This frame carries everything on a small indoor classroom robot, 1,000 a year, and must fit within 200 × 200 mm. Measured in mm from the floor under the controller's centre (x left, y rear, z up), it takes four M3 controller posts at x ±39.5, y ±43, standing at z 48.5; two gearmotors with mounting faces at x ±47, axle at y 28.5, z 33, M3 screws at y 8, z 24.25 and 41.75, a 4 mm peg at y 17.5, z 33, and 8.6 mm wheel hubs; a ranger on M3 screws at x ±14, z 38.5, against a face at y -63; and a caster with line board on M3 screws at x ±9, y -53.5, against a face at z 17.6. Tyres of 33 mm radius start at x ±51.35. It also pushes 0.2 kg objects ahead, passes leads through its top, and offers many M3 fixings for modules of up to 2 N.

One folded sheet joins all these faces without brackets, and at 1,000 a year it needs no tool of its own. I take 1.5 mm 5052-H32, laser-cut, with eight folds of 1.5 mm inside radius, then powder coat.

The walls' inner faces sit at x ±47 for the gearmotors, with 11 mm holes clearing the hubs. The walls continue forward as prongs with inward feet, and back as tabs. Wings fold outward and stop 3.4 mm short of the tyres. A 2 N module on a wing's outer hole, 17.4 mm from the fold, gives 35 N·mm. Even if only 10 mm of the fold's length carries it, that is about 9 MPa.

Accessory holes are 3.4 mm, since the coat closes them to 3.2 mm. The nose and lip have 4.2 mm holes for clinch nuts, because no spanner fits inside. The lip is 28 mm wide, so the punch passes it when the walls are folded last. Six windows in the deck can pass leads.

The model, in CadQuery:

```python
"""Chassis."""

import cadquery as cq

SIDES = (1, -1)  # left, right
M3_CLEAR = 3.4
M3_WIDE = 3.6
CLINCH_HOLE = 4.2
TYRE_R = 33
AXLE_Y, AXLE_Z = 28.5, TYRE_R
CASTER_Y = -53.5
CASTER_H = 16
PCB = 1.6
POST_X = 79
POST_Y = 86
FACE_SCREWS = 28
FACE_SCREW_Z = 38.5
CASTER_SCREWS = 18
SHEET, BEND_R, RELIEF = 1.5, 1.5, 1
BEND_OUT = BEND_R + SHEET
DECK_Z, HALF_W, DEPTH = 48.5, 48.5, 30
NOSE_Y, REAR_Y = -63, 58
SILL_Z = DECK_Z - DEPTH  # underside of wings and feet
LIP_Z, LIP_L, LIP_HALF = CASTER_H + PCB, 15.5, 14  # the lip under the nose, narrow enough for the walls' punch to pass it
NOSE_HALF, NOSE_LOW = HALF_W - BEND_OUT - RELIEF, 19
FOLD_FRONT = NOSE_Y + BEND_OUT + RELIEF  # where the walls' folds begin
WALL_TOP, WALL_LOW, NOTCH_Z, NOTCH_W = DECK_Z - BEND_OUT - RELIEF, 20, 24, 2
CORNER_R, NOTCH_R = 4, 0.75
HOLE_D = M3_CLEAR  # accessory holes, for M3; the coat closes them to 3.2
PRONG_Y, FOOT_W = -90.5, 16
PRONG_HOLE_Y, PRONG_HOLE_Z, PRONG_PITCH_Y, PRONG_PITCH_Z = -78, 33.8, 8, 6.2
FOOT_HOLE_X, FOOT_PITCH = 38.8, 5
WING_X, WING_FRONT, WING_REAR, WING_CUT = 71.5, -64.5, -5.5, 17
WING_HOLE_X, WING_HOLE_Y, WING_PITCH_X, WING_PITCH_Y, WING_COLUMNS = 54.2, -10.2, 3.3, 6.4, (8, 7, 7, 6, 6)
TAIL_Y, TAIL_TOP, TAIL_R = 93.5, WALL_TOP + 0.5, 4.5  # TAIL_Y: the point of the rear tab before it is rounded
TAIL_HOLE_Y, TAIL_HOLE_Z, TAIL_PITCH, TAIL_STEP, TAIL_ROWS = 83, 40.5, 10, 4.2, (3, 2, 2, 1)
DECK_HOLE_X, DECK_PITCH_X, DECK_PITCH_Y, DECK_ROWS, DECK_MID = 34.8, 8.5, 7.4, 9, -2
FRONT_HOLES = 20  # apart, in the deck over the caster
WINDOW_X, WINDOW_W, WINDOW_L, WINDOW_R, WINDOW_PITCH = 18.5, 9.5, 14, 2.5, 30
HUB_HOLE, PEG_HOLE = 11, 4.5  # in the walls, for the wheel's hub and the gearbox's peg
MOUNT_X = -20.5
MOUNT_Y = 17.5
PEG_X = -11
POSTS = [(s * POST_X / 2, t * POST_Y / 2) for t in (-1, 1) for s in SIDES]


def outline(corners):
    """A face through corners (x, y) or (x, y, radius)."""
    wire = cq.Wire.makePolygon([cq.Vector(*c[:2]) for c in corners], close=True)
    sketch = cq.Sketch().face(wire)
    for x, y, *radius in corners:
        if radius:
            sketch.reset().vertices(cq.selectors.NearestToPointSelector((x, y, 0))).fillet(radius[0])
    return sketch.reset()


def grid(x, y, pitch_x, pitch_y, columns, rows):
    return [(x + (i - (columns - 1) / 2) * pitch_x, y + (j - (rows - 1) / 2) * pitch_y) for i in range(columns) for j in range(rows)]


def mirrored(points):
    return [(s * x, *rest) for s in SIDES for x, *rest in points]


def whole(half):
    """The corners of a symmetric outline, from those of its left half."""
    return [*half, *((-x, *rest) for x, *rest in half[::-1])]


FOOT_REAR, SILL_FOLD = WING_FRONT - NOTCH_W, SILL_Z + BEND_OUT
WALL_FRONT = [(FOLD_FRONT, DECK_Z - BEND_OUT), (FOLD_FRONT, WALL_TOP, NOTCH_R), (PRONG_Y, WALL_TOP, CORNER_R)]
WALL_NOTCH = [(FOOT_REAR, NOTCH_Z, NOTCH_R), (WING_FRONT, NOTCH_Z, NOTCH_R)]
WALL_REAR = [(WING_REAR, NOTCH_Z, NOTCH_R), (WING_REAR + NOTCH_W, NOTCH_Z, NOTCH_R), (WING_REAR + NOTCH_W, WALL_LOW, 1),
             (TAIL_Y - (TAIL_TOP - WALL_LOW), WALL_LOW, CORNER_R), (TAIL_Y, TAIL_TOP, TAIL_R), (REAR_Y + NOTCH_W + 2, TAIL_TOP, NOTCH_R),
             (REAR_Y + NOTCH_W + 1, WALL_TOP - 0.5, NOTCH_R), (REAR_Y, WALL_TOP - 0.5, NOTCH_R), (REAR_Y, DECK_Z - BEND_OUT)]
WING_EDGE = [(WING_X - WING_CUT, WING_FRONT, CORNER_R), (WING_X, WING_FRONT + WING_CUT + 1, CORNER_R), (WING_X, WING_REAR, CORNER_R)]
FOOT_EDGE = [(HALF_W - FOOT_W, PRONG_Y, CORNER_R), (HALF_W - FOOT_W, FOOT_REAR, CORNER_R)]
LIP_FOLD = LIP_Z + BEND_OUT
NOSE_NOTCH = [(LIP_HALF, LIP_FOLD + RELIEF, NOTCH_R), (LIP_HALF + NOTCH_W, LIP_FOLD + RELIEF, NOTCH_R)]  # a relief beside the lip's fold
NOSE_EDGE = [*NOSE_NOTCH, (LIP_HALF + NOTCH_W, NOSE_LOW, NOTCH_R), (NOSE_HALF, NOSE_LOW, 1)]
LIP_EDGE = [(LIP_HALF, NOSE_Y + LIP_L, CORNER_R)]
WALL_HOLES = [*((y, z, HOLE_D) for y, z in grid(PRONG_HOLE_Y, PRONG_HOLE_Z, PRONG_PITCH_Y, PRONG_PITCH_Z, 3, 3)),
              *((TAIL_HOLE_Y - row * TAIL_STEP - k * TAIL_PITCH, TAIL_HOLE_Z - row * TAIL_STEP, HOLE_D) for row, n in enumerate(TAIL_ROWS) for k in range(n)),
              *((AXLE_Y + MOUNT_X, AXLE_Z + s * MOUNT_Y / 2, M3_WIDE) for s in SIDES), (AXLE_Y + PEG_X, AXLE_Z, PEG_HOLE), (AXLE_Y, AXLE_Z, HUB_HOLE)]
WING_HOLES = [(WING_HOLE_X + i * WING_PITCH_X, WING_HOLE_Y - (k + i % 2 / 2) * WING_PITCH_Y, HOLE_D) for i, n in enumerate(WING_COLUMNS) for k in range(n)]
FOOT_HOLES = [(x, y, HOLE_D) for x, y in grid(FOOT_HOLE_X, PRONG_HOLE_Y, FOOT_PITCH, PRONG_PITCH_Y, 2, 3)]
DECK_HOLES = [*((x, y, HOLE_D) for x, y in mirrored(grid(DECK_HOLE_X, DECK_MID, DECK_PITCH_X, DECK_PITCH_Y, 2, DECK_ROWS))), *((x, y, M3_CLEAR) for x, y in POSTS),
              *((s * FRONT_HOLES / 2, CASTER_Y, HOLE_D) for s in SIDES)]
WINDOWS = grid(0, DECK_MID, 2 * WINDOW_X, WINDOW_PITCH, 2, 3)
NOSE_HOLES = [(s * FACE_SCREWS / 2, FACE_SCREW_Z, CLINCH_HOLE) for s in SIDES]
LIP_HOLES = [(s * CASTER_SCREWS / 2, CASTER_Y, CLINCH_HOLE) for s in SIDES]


def panel(corners, holes):
    """A flat of the chassis, with its round holes."""
    sketch = outline(corners)
    for d in sorted({h[2] for h in holes}):
        sketch.reset().push([h[:2] for h in holes if h[2] == d]).circle(d / 2, mode="s")
    return sketch.reset()


def fold(workplane, u, v, way_u, way_v):
    """The section of a right-angle fold about (u, v), in the quadrant that the two ways name."""

    def at(radius, a, b):
        return (u + way_u * radius * a, v + way_v * radius * b)

    half = 0.5**0.5
    return (
        workplane.moveTo(*at(BEND_R, 1, 0))
        .lineTo(*at(BEND_OUT, 1, 0))
        .threePointArc(at(BEND_OUT, half, half), at(BEND_OUT, 0, 1))
        .lineTo(*at(BEND_R, 0, 1))
        .threePointArc(at(BEND_R, half, half), at(BEND_R, 1, 0))
        .close()
    )


deck_half, nose_fold = HALF_W - BEND_OUT, NOSE_Y + BEND_OUT
top = DECK_Z - BEND_OUT

# left wall with prong and rear tab
wall = [*WALL_FRONT, (PRONG_Y, SILL_FOLD), (FOOT_REAR, SILL_FOLD), *WALL_NOTCH, (WING_FRONT, SILL_FOLD), (WING_REAR, SILL_FOLD), *WALL_REAR]
side = cq.Workplane("YZ", origin=(HALF_W, 0, 0)).placeSketch(panel(wall, WALL_HOLES)).extrude(-SHEET)
side = side.union(fold(cq.Workplane("XZ", origin=(0, FOLD_FRONT, 0)), deck_half, top, 1, 1).extrude(FOLD_FRONT - REAR_Y))

# wing, folded outward
wing = [(HALF_W + BEND_R, WING_FRONT), *WING_EDGE, (HALF_W + BEND_R, WING_REAR)]
side = side.union(fold(cq.Workplane("XZ", origin=(0, WING_FRONT, 0)), HALF_W + BEND_R, SILL_FOLD, -1, -1).extrude(WING_FRONT - WING_REAR))
side = side.union(cq.Workplane("XY", origin=(0, 0, SILL_Z)).placeSketch(panel(wing, WING_HOLES)).extrude(SHEET))

# foot of the prong, folded inward
foot = [(deck_half, PRONG_Y), *FOOT_EDGE, (deck_half, FOOT_REAR)]
side = side.union(fold(cq.Workplane("XZ", origin=(0, PRONG_Y, 0)), deck_half, SILL_FOLD, 1, -1).extrude(PRONG_Y - FOOT_REAR))
side = side.union(cq.Workplane("XY", origin=(0, 0, SILL_Z)).placeSketch(panel(foot, FOOT_HOLES)).extrude(SHEET))

# deck with its cable windows
half = [(NOSE_HALF, nose_fold), (NOSE_HALF, FOLD_FRONT, NOTCH_R), (deck_half, FOLD_FRONT), (deck_half, REAR_Y)]
deck = cq.Workplane("XY", origin=(0, 0, DECK_Z)).placeSketch(panel(whole(half), DECK_HOLES)).extrude(-SHEET)
windows = (
    cq.Workplane("XY", origin=(0, 0, DECK_Z))
    .pushPoints(WINDOWS)
    .rect(WINDOW_W, WINDOW_L)
    .extrude(-SHEET)
    .edges("|Z")
    .fillet(WINDOW_R)
)
chassis = deck.cut(windows).union(side).union(side.mirror("YZ"))

# nose
nose = whole([(LIP_HALF, LIP_FOLD), *NOSE_EDGE, (NOSE_HALF, top)])
chassis = chassis.union(fold(cq.Workplane("YZ"), nose_fold, top, -1, 1).extrude(NOSE_HALF, both=True))
chassis = chassis.union(cq.Workplane("XZ", origin=(0, NOSE_Y, 0)).placeSketch(panel(nose, NOSE_HOLES)).extrude(-SHEET))

# lip for the line board and the caster
lip = whole([(LIP_HALF, nose_fold), *LIP_EDGE])
chassis = chassis.union(fold(cq.Workplane("YZ"), nose_fold, LIP_FOLD, -1, -1).extrude(LIP_HALF, both=True))
chassis = chassis.union(cq.Workplane("XY", origin=(0, 0, LIP_Z)).placeSketch(panel(lip, LIP_HOLES)).extrude(SHEET))

result = chassis
```
